A track's idler hangs on a crank plate that swings through 57° to keep the track tight. Design the shaft on which the crank swings; 100 a year.

The crank's inner face is the datum. The plate is 20 mm thick S355 with a 30.2 mm hole, and the shaft must be fixed in it for good. Inboard, two flanged bushes of 30 mm bore carry the shaft; their outer flange faces lie 0.2 and 64.2 mm from the datum. The crank should have about 0.2 mm of play at each end. The shaft's inner end can be reached from inside the hull. On the outside the idler's hub turns only 4 mm from the crank's outer face.

In full reverse the track pulls the idler back with 4,900 N. The crank's stop takes the pull itself but stands 78 mm inboard of it, so the shaft is left with 380 N m of bending. Mud outside, dry inside.

Bending decides the diameter, and the 30 mm of the bushes is enough: 380 N m over 2,640 mm³ makes 145 MPa. S355 takes that easily and welds well to the crank, so an alloy steel would only make the weld harder.

I turn it from bar to 29.95 mm, for a running fit of 0.05 mm, and 84.4 mm long. The outer end ends flush with the crank and has a 6 mm bevel all round. The weld fills this groove and doesn't stand up into the 4 mm in front of the hub.

The inner end stands 0.2 mm past the bush's flange and is tapped M10. A washer screwed hard against it holds the crank in and still leaves the play. The thread weakens the shaft only where little bending is left.

The model, in FreeCAD:

```python
"""Crank shaft, along z, which points outward. The crank's inner face, the datum, lies at z = 7."""

import FreeCAD as App
import Part
from FreeCAD import Vector

RUN, FLOAT = 0.05, 0.2  # play of a journal on its diameter, and at each end
CRANK_U = 7
CRANK_T = 20
CRANK_BUSH = (30, 34, 26, 42, 2)
CRANK_TUBE_L = 60
CRANK_BEVEL = 6  # the weld between shaft and crank fills this bevel on the shaft's outer end
FLIP = App.Rotation(Vector(1, 0, 0), 180)


def half_section(points):
    """The half section (r, z) of a turned piece."""
    corners = [Vector(r, 0, z) for r, z in points]
    return Part.Face(Part.makePolygon(corners + corners[:1]))


def steps(*seats, lead=0.5):
    """The (r, z) outline of seats (d, from, to) in a row along z, with a lead-in at each free edge."""
    points = []
    for k, (d, a, b) in enumerate(seats):
        r = d / 2
        points += [(r - lead, a), (r, a + lead)] if k == 0 or seats[k - 1][0] < d - 2 * lead else [(r, a)]
        points += [(r, b - lead), (r - lead, b)] if k == len(seats) - 1 or seats[k + 1][0] < d - 2 * lead else [(r, b)]
    return points


def solid(outline):
    return outline + [(0, outline[-1][1]), (0, outline[0][1])]


TAPPED = {8: (6.8, 18, 23), 10: (8.5, 19, 25), 12: (10.2, 23, 29)}  # blind threads in shaft ends: drill, thread depth, drilled depth


def tapped_end(size):
    """What drill and tap take from a shaft's end, from z = 0 down."""
    core, thread, depth = TAPPED[size]
    hole = half_section([(0, 0), (0, -depth - 0.3 * core), (core / 2, -depth), (core / 2, -thread), (size / 2, -thread), (size / 2, -0.5), (size / 2 + 0.5, 0)])
    return hole.revolve(Vector(0, 0, 0), Vector(0, 0, 1), 360)


CRANK_FACE_U = CRANK_U - FLOAT - CRANK_BUSH[4]
CRANK_OUT_U = CRANK_U + CRANK_T
CRANK_END_U = CRANK_FACE_U - CRANK_TUBE_L - CRANK_BUSH[4] - FLOAT
CRANK_JOURNAL = (CRANK_BUSH[0] - RUN, CRANK_END_U, CRANK_OUT_U)
CRANK_SHAFT = steps(CRANK_JOURNAL, lead=1)[:2] + steps(CRANK_JOURNAL, lead=CRANK_BEVEL)[2:]

shaft = half_section(solid(CRANK_SHAFT)).revolve(Vector(0, 0, 0), Vector(0, 0, 1), 360)
hole = tapped_end(10)
hole.Placement = App.Placement(Vector(0, 0, CRANK_END_U), FLIP)
shaft = shaft.cut(hole)

result = shaft
Part.show(result)
```
